Fusion splices in a fibre tray sit in shrunk protective sleeves, which must be pressed in by finger, stay put when the tray is tipped up, and come out again undamaged. This piece holds six of them side by side. Datum: its centre on top of the tray's floor.

- Sleeves 2.4 to 3 mm in diameter, 45 mm long.
- Tray floor 2 mm thick, with four 3 mm holes on a 16 mm square. Each opens to 5 mm over the lower 1 mm. Nothing may stand out below.
- 6.5 mm free above the floor.
- Fibre runs past on one side, 14 mm from the centre.
- No tools and no adhesive in fitting.
- 24,000 a year.

The spread in sleeve size is the difficulty: a rigid slot that takes 3 mm lets 2.4 mm rattle. So the holder is silicone, 70 Shore A, compression moulded. It is soft enough for its lips and barbs to strip off a plain two-plate mould.

Three combs, each 6 mm long at 10 mm pitch, stand on a thin web. Their slots are 3 mm round under a 1.8 mm throat, with a flared mouth to guide the sleeve in. The middle comb is shifted sideways by 0.7 mm. That leaves a straight passage of only 2.3 mm, so even the thinnest sleeve is pinched, while a thick one bends the ribs.

Six slots at 4 mm pitch make it 26 mm wide, clear of the passing fibre, and it is 5.5 mm high. Four pegs drop through the floor. Their 4.2 mm barbs spring out in the wider part of the holes and end flush underneath.

The part in FreeCAD (millimetres):

```python
"""Splice holder. Three soft, staggered combs grip six protectors under their lips; four barbed pegs snap into the tray's floor"""

import math

import FreeCAD as App
import Part
from FreeCAD import Vector

wall = 2
play = 0.3
holder_w = 26
holder_t = 1.5
holder_h = 5.5
holder_slots, slot_pitch, slot_d, slot_throat, slot_mouth = 6, 4, 3, 1.8, 2.8
comb_l, comb_pitch, stagger = 6, 10, 0.7
peg_d = 3
peg_head = 4.2
peg_pitch = 16


def keyhole(d, throat, mouth, high, length):
    """A round seat under a narrow throat, with a flared mouth."""
    neck = math.sqrt(d**2 - throat**2) / 2
    left = Vector(0, -throat / 2, neck)
    right = Vector(0, throat / 2, neck)
    seat = Part.Arc(left, Vector(0, 0, -d / 2), right).toShape()
    lips = Part.makePolygon(
        [
            right,
            Vector(0, throat / 2, d / 2),
            Vector(0, mouth / 2, high),
            Vector(0, -mouth / 2, high),
            Vector(0, -throat / 2, d / 2),
            left,
        ]
    )
    return Part.Face(Part.Wire([seat] + lips.Edges)).extrude(Vector(length, 0, 0))


part = Part.makeBox(
    2 * comb_pitch, holder_w, holder_t - play, Vector(-comb_pitch, -holder_w / 2, 0)
)

slot = keyhole(slot_d, slot_throat, slot_mouth, holder_h - holder_t - slot_d / 2, comb_l)
combs = []
for k in (-1, 0, 1):
    x = k * comb_pitch - comb_l / 2
    y = (abs(k) - 0.5) * stagger - (holder_slots - 1) * slot_pitch / 2
    slots = [
        slot.translated(Vector(x, y + i * slot_pitch, holder_t + slot_d / 2))
        for i in range(holder_slots)
    ]
    comb = Part.makeBox(comb_l, holder_w, holder_h, Vector(x, -holder_w / 2, 0))
    combs.append(comb.cut(slots))
part = part.fuse(combs).removeSplitter()

peg = Part.makeCylinder(peg_d / 2, wall / 2, Vector(0, 0, -wall / 2)).fuse(
    Part.makeCone((peg_d - play) / 2, peg_head / 2, wall / 2, Vector(0, 0, -wall))
)
pegs = [
    peg.translated(Vector(x, y, 0))
    for x in (-peg_pitch / 2, peg_pitch / 2)
    for y in (-peg_pitch / 2, peg_pitch / 2)
]

result = part.fuse(pegs).removeSplitter()
Part.show(result)
```
